A safety plate behind the drone's battery needs a thumb-operated lock. It must stay shut under vibration, stay open when opened, and work with sand and salt in it. 1,500 a year.

Datum: the midpoint between two posts on the stern, looking forward. The posts are 5 mm thick, stand 19 mm to either side, and leave 4.3 mm between their shoulders and the 8 mm washers that cap them. The plate's tongue, 10 mm wide, passes under you with its top 8.5 mm below the datum. On the forward side its tab stands up to 5.3 mm below the datum and pulls aft, against your forward face, with about 12 N. Two ribs of the stern reach to 8.7 mm below the datum. A gloved thumb works it at the left end, both ways.

A sideways slide suits a thumb and isn't moved by the plate's aft pull. The latch is a 4 mm plate on the posts, in two slots that allow 8 mm of travel. Its lower edge overlaps the tab by 2.9 mm. A notch 11 mm wide comes over the tab when open; shut, 7.5 mm of the tab's width stays covered. A small ramp beside the notch draws the tab home.

The detent is moulded in: an arm 16 mm long and 2.6 thick under the left post, with a tooth that has a 45° flank on each side. The tooth ducks about 0.95 mm. Its near shoulder lies 14 mm from the root, so the root is strained by up to 1.5 × 2.6 × 0.95 / 14² = 1.9%. Acetal stands that many times, and slides well when wet. The arm's push reaches 16 N, but only when the post is on top of the tooth. The climb is hardest about 0.6 mm down, where 10 N on a 31° slope, with a friction of 0.2, takes 9 N. The slot's upper edge rubs with 2 N more, and the plate's pull, on both faces, with 2 × 0.2 × 12 = 5 N: roughly 16 N at the thumb.

The left end hangs lower and carries two ribs for the glove. All openings run straight through, so the mould simply opens and shuts.

The model, in FreeCAD:

```python
"""Latch, shut, seen from astern: x to the right, y up from the hull's axis, z aft from the forward face. The datum lies at x = 0, y = 77."""

import math

import FreeCAD as App
import Part
from FreeCAD import Vector

SIDES = (-1, 1)
PLATE_T = 3
PLATE_TOP = 65.5
TONGUE_W = 10
LATCH_T = 4
LATCH_POST_Y = 19
LATCH_POST_Z = 77
LATCH_TRAVEL = 8
LATCH_ENDS = (-37, 34)


def prism(points):
    """A plate of the latch's thickness with straight sides through the points."""
    corners = [Vector(x, y, 0) for x, y in points]
    return Part.Face(Part.makePolygon(corners + corners[:1])).extrude(Vector(0, 0, LATCH_T))


def slot(a, b, r):
    """A wire at the distance r around the line from a to b, parallel to XY."""
    along = (b - a).normalize() * r
    side = Vector(-along.y, along.x, 0)
    return Part.Wire([
        Part.LineSegment(a - side, b - side).toShape(),
        Part.Arc(b - side, b + along, b + side).toShape(),
        Part.LineSegment(b + side, a + side).toShape(),
        Part.Arc(a + side, a - along, a - side).toShape(),
    ])


def upright(shape):
    """The edges that run along z."""
    return [e for e in shape.Edges if abs(e.Vertexes[0].Z - e.Vertexes[-1].Z) > LATCH_T / 2]


SLOT_W, CATCH_Y, CATCH_L, CATCH_T = 5.2, LATCH_TRAVEL / 2 - LATCH_POST_Y, 16, 2.6
TOOTH_W, TOOTH_H = 6.1, 1.05  # at both ends of the travel a post lies against a 45 degree flank of the catch's tooth
CATCH_Z = LATCH_POST_Z - SLOT_W / 2 - CATCH_T / 2

low, gate, (thumb, end) = PLATE_TOP + PLATE_T + 0.3, TONGUE_W / 2 + 0.5, LATCH_ENDS
root, tip, over, under = CATCH_Y - CATCH_L, CATCH_Y + TOOTH_W / 2, CATCH_Z + CATCH_T / 2, CATCH_Z - CATCH_T / 2

top = LATCH_POST_Z + 4
crown = top + 150 - math.sqrt(150**2 - ((end - thumb) / 2) ** 2)
corners = [Vector(x, y, 0) for x, y in [(thumb, top), (thumb, low - 7), (thumb + 7, low - 7), (thumb + 11, low), (end, low), (end, top)]]
arc = Part.Arc(corners[-1], Vector((thumb + end) / 2, crown, 0), corners[0]).toShape()
plan = Part.Wire(Part.makePolygon(corners).Edges + [arc])
latch = Part.Face(plan).extrude(Vector(0, 0, LATCH_T))
latch = latch.makeFillet(2, upright(latch))

opening = Part.makeBox(2 * gate, 8.8, LATCH_T, Vector(LATCH_TRAVEL - gate, low - 4.4, 0))
cuts = [opening.makeFillet(0.5, upright(opening))]
for sy in SIDES:
    x = sy * LATCH_POST_Y + LATCH_TRAVEL / 2
    wire = slot(Vector(x - LATCH_TRAVEL / 2, LATCH_POST_Z, 0), Vector(x + LATCH_TRAVEL / 2, LATCH_POST_Z, 0), SLOT_W / 2)
    cuts.append(Part.Face(wire).extrude(Vector(0, 0, LATCH_T)))
cuts.append(prism([(root, low - 1), (tip + 1, low - 1), (tip + 1, over + 1.3), (root, over + 1.3)]))
for tool in cuts:
    latch = latch.cut(tool)

catch = prism([(root, under), (tip, under), (tip, over), (tip - TOOTH_H, over + TOOTH_H), (tip - TOOTH_W + TOOTH_H, over + TOOTH_H), (tip - TOOTH_W, over), (root, over)])
latch = latch.fuse(catch).removeSplitter()
latch = latch.makeFillet(0.45, [e for e in upright(latch) if abs(e.CenterOfMass.x - root) < 0.01])

edge = LATCH_TRAVEL - gate  # its ramp draws the plate's tab home
ramp = [Vector(x, low - 1, z) for x, z in [(edge - 3, 0), (edge + 0.6, 0), (edge + 0.6, 1.2), (edge - 3, 0)]]
latch = latch.cut(Part.Face(Part.makePolygon(ramp)).extrude(Vector(0, 4.4, 0)))

# thumb ribs
ribs = []
for x in (thumb + 1.5, thumb + 4.5):
    sections = []
    for h in (0, 1.5):
        a = Vector(x, low + 2 - 5.25, LATCH_T + h)
        b = Vector(x, low + 2 + 5.25, LATCH_T + h)
        sections.append(slot(a, b, 0.75 - h * math.tan(math.radians(5))))
    ribs.append(Part.makeLoft(sections, True, True))
latch = latch.multiFuse(ribs).removeSplitter()

result = latch
Part.show(result)
```
